Shape the hard body of a wrench handle, for a gloved hand pulling 250 N at mid-length. It goes round a steel frame and has to stay on it for good.

Measure x from the swivel bolt at the frame's front, and y along that bolt. The frame is a U of 16 × 3 mm strip. Its legs are 16.8 mm apart inside, and its closed end reaches x = 162.5. The +y leg slants in by 10° from x = 137. Each leg has 6 mm holes at x = 45, 80 and 115. Keep everything ahead of x = 28 clear for the swivel.

A soft, oil-proof skin is moulded on afterwards, flush with this part. It covers the front end and lies under fingers (−y) and palm (+y). It enters at one point on the finger side and must reach all these places. The butt stays hard, to take knocks. Both faces need a shallow panel for lettering. Oil is always present. 50,000 a year.

Polypropylene resists oil and knocks, and moulding it straight over the frame saves an assembly step. It flows through the six holes in the legs and locks there.

Filled solid, the space between the legs would be a 16.8 mm block that cools slowly and sinks. A core pulled from the front leaves a hollow instead, about 13 × 18 mm at its mouth, with 0.6° of draft. A second, 3 × 13 mm pocket cores out the heel; the skin later fills it and is anchored there.

The outside has a waist behind the front end, a swell in the palm and a hooked heel that stops the hand sliding off. Beds for the soft pads are sunk round an oval spine 30 × 21 mm, with drafted steps at their borders. A 4 mm groove on the palm side lets the skin run from the front end to the palm pad. The lettering panels are 0.5 mm deep, and the domed butt is left bare.

The part in CadQuery (millimetres):

```python
"""Grip core."""

from math import cos, radians, sin, sqrt, tan

import cadquery as cq

pivot_hole = 6
lever_w = 16
bolt_hole = 8.2
leg_w, leg_t = 16, 3
cross_x = 13
frame_l, bow_r, bow_flat, bow_tilt, slant = 162.5, 4.5, 4.8, 7, 10
key_d, key_xs = 6, (45, 80, 115)
disc_fitted = 0.8
near_edge = [(32.5, -21.5), (44, -19), (57, -18), (85, -19), (115, -19.5), (142, -19), (153.5, -19.5), (160, -21), (164, -24.5)]
far_edge = [(32.5, 21), (44, 18), (57, 17), (75, 18.5), (98, 20), (126, 18.5), (145, 16), (159, 12.5)]
crown = [(32.5, 13.5), (55, 12.5), (95, 13), (130, 12.5), (161, 11.5)]
grip_front, front_w, front_h, fullness = 29, 33, 21, 0.72
panel_at, panel_l, panel_w, panel_swell, panel_depth = (97.5, -1), 54, 11.5, (11, 7), 0.5
finger_border = [([(43, 25), (44.5, 17), (48.5, 5), (52, -2.5), (57, -9), (65, -12)], [(0.15, -1), (1, 0)]),
                 ([(65, -12), (99, -11.5), (135, -10)], [(1, 0), (1, 0.03)]),
                 ([(135, -10), (144.5, -11), (151.5, -15.5), (156, -25)], [(1, 0.03), (0.1, -1)])]
palm_border = [([(51, 25), (52.5, 16), (56.5, 11.5), (63, 10)], [(0.1, -1), (1, -0.05)]),
               ([(63, 10), (95, 11), (118, 14), (132, 17), (150, 25)], [(1, -0.05), (1, 0.6)])]
finger_lean, palm_lean, collar_lean = (0.012, 0.012), (-0.012, -0.02), 0.5  # draft on the core's steps
spine_w, spine_h, spine_fullness, skin_t = 30, 21, 0.85, 2
hollow_w, hollow_h, hollow_r, hollow_draft = 14, 19, 4, 0.6
hollow_end, hollow_wall = frame_l - 2 * leg_t, 1.5
channel_x, channel_h = 48, 4
heel_at, heel_w, heel_h, heel_edge = (163.5, -15.4), 3, 13, 0.8
butt_dome = [(0, 0), (1.3, 0.8), (2.8, 3), (3.9, 7), (4.4, 10.5)]  # (height, inset)


def polar(length, angle):
    return cq.Vector(length * cos(radians(angle)), length * sin(radians(angle)))


leg_gap = lever_w + disc_fitted
bow = polar(bow_flat, 90 + bow_tilt)
slant_flat = (leg_gap - 2 * bow_r - bow.y) / sin(radians(slant))
bow_x = frame_l - leg_t - bow_r
slant_x = bow_x + bow.x - slant_flat * cos(radians(slant))
frame_path = [bow_x + leg_w / 2, (90 + bow_tilt, bow_r), bow_flat, (90 - bow_tilt - slant, bow_r), slant_flat, (slant, bow_r), slant_x + leg_w / 2]


def frame_outline(t):
    """The edge view of the bent frame, filled in, at a distance t outside its inner face."""
    at, heading = cq.Vector(-leg_w / 2, -leg_gap / 2 - t), 0
    outline = cq.Workplane("XY").moveTo(at.x, at.y)
    for step in frame_path:
        if isinstance(step, tuple):
            turn, r = step[0], step[1] + t
            centre = at + polar(r, heading + 90)
            middle = centre + polar(r, heading - 90 + turn / 2)
            at = centre + polar(r, heading - 90 + turn)
            heading += turn
            outline = outline.threePointArc((middle.x, middle.y), (at.x, at.y))
        else:
            at = at + polar(step, heading)
            outline = outline.lineTo(at.x, at.y)
    return outline.close()


def make_handle_frame():
    strip = frame_outline(leg_t).extrude(leg_w, both=True).cut(frame_outline(0).extrude(leg_w, both=True))
    face_view = (
        cq.Workplane("XZ", origin=(frame_l / 2, 0, 0))
        .slot2D(frame_l + leg_w, leg_w)
        .extrude(leg_gap, both=True)
    )
    holes = (
        cq.Workplane("XZ")
        .circle(bolt_hole / 2)
        .moveTo(cross_x, 0)
        .circle(pivot_hole / 2)
        .pushPoints([(x, 0) for x in key_xs])
        .circle(key_d / 2)
        .extrude(leg_gap, both=True)
    )
    return strip.intersect(face_view).cut(holes)


def smooth_face(wire):
    """The face within a wire, with smoothly joined curves made into one edge."""
    face = cq.Face.makeFromWires(wire)
    return cq.Compound.makeCompound([face]).clean().Faces()[0]


def oval(a, b, full=fullness):
    """An ellipse (full = 0.55) with fuller shoulders."""
    quarters = [
        cq.Edge.makeBezier([cq.Vector(x, 0), cq.Vector(x, full * y), cq.Vector(full * x, y), cq.Vector(0, y)])
        for x, y in ((a, b), (-a, b), (-a, -b), (a, -b))
    ]
    return smooth_face(cq.Wire.combine(quarters)[0])


def row_oval(row, inset=0, height=0):
    """A section of the grip is given by its near end, its far end and its half thickness."""
    near, far, half = row
    across = far - near
    normal = across.cross(cq.Vector(0, 0, 1)).normalized()
    plane = cq.Plane((near + far) * 0.5 + normal * height, across, normal)
    return oval(across.Length / 2 - inset, half - inset).moved(cq.Location(plane)).outerWire()


def grip_loft(rows, inset=0):
    return cq.Solid.makeLoft([row_oval(row, inset) for row in rows])


guides = [
    cq.Edge.makeSpline([cq.Vector(*point) for point in points]).positions([k / 24 for k in range(25)])
    for points in (near_edge, far_edge, crown)
]
grip_rows = [(near, far, top.y) for near, far, top in zip(*guides)]
front_row = (cq.Vector(grip_front, -front_w / 2), cq.Vector(grip_front, front_w / 2), front_h / 2)
butt = grip_rows[-1]


def grip_body():
    """The grip's outer form: bevelled collar, waist, swell and hooked heel, with a sunk panel in each face."""
    panels = (
        cq.Workplane("XY", origin=(*panel_at, 0))
        .slot2D(panel_l, panel_w)
        .extrude(leg_w, both=True)
        .union(cq.Workplane("XY", origin=(*panel_at, 0)).ellipse(*panel_swell).extrude(leg_w, both=True))
        .cut(cq.Workplane(obj=grip_loft(grip_rows, panel_depth)))
    )
    dome = cq.Solid.makeLoft([row_oval(butt, inset, z) for z, inset in butt_dome])
    return (
        cq.Workplane(obj=grip_loft([front_row, grip_rows[0]]))
        .union(cq.Workplane(obj=grip_loft(grip_rows)))
        .union(cq.Workplane(obj=dome))
        .cut(panels)
    )


def soft_zone():
    """Where the soft skin lies: collar and finger pad, and palm pad, round a hard spine."""
    finger_pad = cq.Workplane("XY")
    for points, ends in finger_border:
        finger_pad = finger_pad.spline(points, tangents=ends)
    collar_start, heel_end = finger_border[0][0][0], finger_border[-1][0][-1]
    finger_pad = finger_pad.lineTo(cross_x, heel_end[1]).lineTo(cross_x, collar_start[1]).close()

    palm_pad = cq.Workplane("XY")
    for points, ends in palm_border:
        palm_pad = palm_pad.spline(points, tangents=ends)
    palm_pad = palm_pad.close()

    zone = cq.Workplane("XY")
    for side in (1, -1):
        for pad, lean in ((finger_pad, finger_lean), (palm_pad, palm_lean)):
            way = cq.Vector(*lean, side).normalized()
            leaning = cq.Solid.extrudeLinear(smooth_face(pad.val()), way * leg_w)
            zone = zone.union(cq.Workplane(obj=leaning))

    spine_end = oval(spine_w / 2, spine_h / 2, spine_fullness).moved(cq.Location(cq.Plane.named("YZ")))
    spine = cq.Solid.extrudeLinear(spine_end, cq.Vector(2 * frame_l, 0, 0))
    front = grip_front + skin_t
    collar = (
        cq.Workplane("XZ")
        .polyline([(0, -leg_w), (front + collar_lean, -leg_w), (front, 0), (front + collar_lean, leg_w), (0, leg_w)])
        .close()
        .extrude(spine_w, both=True)
    )
    return zone.cut(cq.Workplane(obj=spine)).union(collar)


def channel():
    """A groove in the core's far edge, through which the skin flows from the collar to the palm pad."""
    length = 2 * leg_w
    spread = length * tan(radians(1))
    bottom = cq.Sketch().rect(channel_h, leg_w)
    top = cq.Sketch().rect(channel_h + 2 * spread, leg_w + 2 * spread)
    return (
        cq.Workplane("ZX", origin=(channel_x, spine_w / 2 + 0.5, 0))
        .placeSketch(bottom, top.moved(cq.Location(cq.Vector(0, 0, length))))
        .loft(ruled=True)
    )


def heel_pocket():
    """A groove under the finger pad, which runs on into the heel and cores it out; the skin fills it, and is anchored there."""
    length = heel_at[0]
    spread = length * tan(radians(hollow_draft))
    end = cq.Sketch().rect(heel_h, heel_w).vertices().chamfer(heel_edge)
    mouth = (
        cq.Sketch()
        .rect(heel_h + 2 * spread, heel_w + 2 * spread)
        .vertices()
        .chamfer(heel_edge + (2 - sqrt(2)) * spread)
    )
    return (
        cq.Workplane(cq.Plane((*heel_at, 0), (0, 0, 1), (-1, 0, 0)))
        .placeSketch(end, mouth.moved(cq.Location(cq.Vector(0, 0, length))))
        .loft(ruled=True)
    )


def hollow():
    """The room between the legs, open toward the head."""
    mouth = cq.Sketch().rect(hollow_w, hollow_h).vertices().fillet(hollow_r)
    room = cq.Workplane("YZ").placeSketch(mouth).extrude(hollow_end, taper=hollow_draft)
    beyond_slant = (
        cq.Workplane(cq.Plane((slant_x, leg_gap / 2 - hollow_wall, 0), (0, 0, 1), polar(1, 90 - slant)))
        .rect(2 * frame_l, 2 * frame_l)
        .extrude(2 * leg_gap)
    )
    return room.cut(beyond_slant)


def make_grip_core():
    room = cq.Workplane("XY")
    for part in (soft_zone(), channel(), heel_pocket(), hollow(), make_handle_frame()):
        room = room.add(part)
    return grip_body().cut(room, clean=False)


result = make_grip_core()
```
